- Layer in a drone's battery: joins one pair of pouch cells to the next, and the lowest pair to a flat floor plate.
- The cells are 94 × 97 mm with 3 mm corners. Their faces are soft and not quite flat, and must see no hard edge.
- Three layers per pack, 1,200 a year. All three together may take up at most 1.5 mm, because the height above is kept for cells that swell.
- It must hold the cells in flight vibration without clamps, from -30 °C up to the 40 °C at which the heaters cut out, and to 50 °C in hot weather.

Soft, uneven faces and no clamps ask for a compliant layer that sticks on both sides. Thin foam with adhesive on both faces does both jobs; a bare adhesive film would bond only the high spots.

Each pad is 0.4 mm thick, so three take 1.2 mm of the 1.5 mm allowed. It covers the whole 94 × 97 mm face, which spreads the bond and leaves no step to press into a pouch. Its corners have a radius of 4 mm against the cell's 3 mm, so no sticky corner stands out. A flat outline without holes is cut from sheet on a steel-rule die, which costs little to make.

The part in FreeCAD (millimetres):

```python
"""Cell pad."""

import FreeCAD as App
import Part
from FreeCAD import Vector

CELL = (94, 97, 5.7)
CELL_PAD_T = 0.4


def oblong(half_x, half_y, r, thickness):
    """A plate centred on the origin, with its upright edges rounded."""
    plate = Part.makeBox(2 * half_x, 2 * half_y, thickness, Vector(-half_x, -half_y, 0))
    corners = [e for e in plate.Edges if e.BoundBox.ZLength > thickness / 2]
    return plate.makeFillet(r, corners)


result = oblong(CELL[0] / 2, CELL[1] / 2, 4, CELL_PAD_T)
Part.show(result)
```
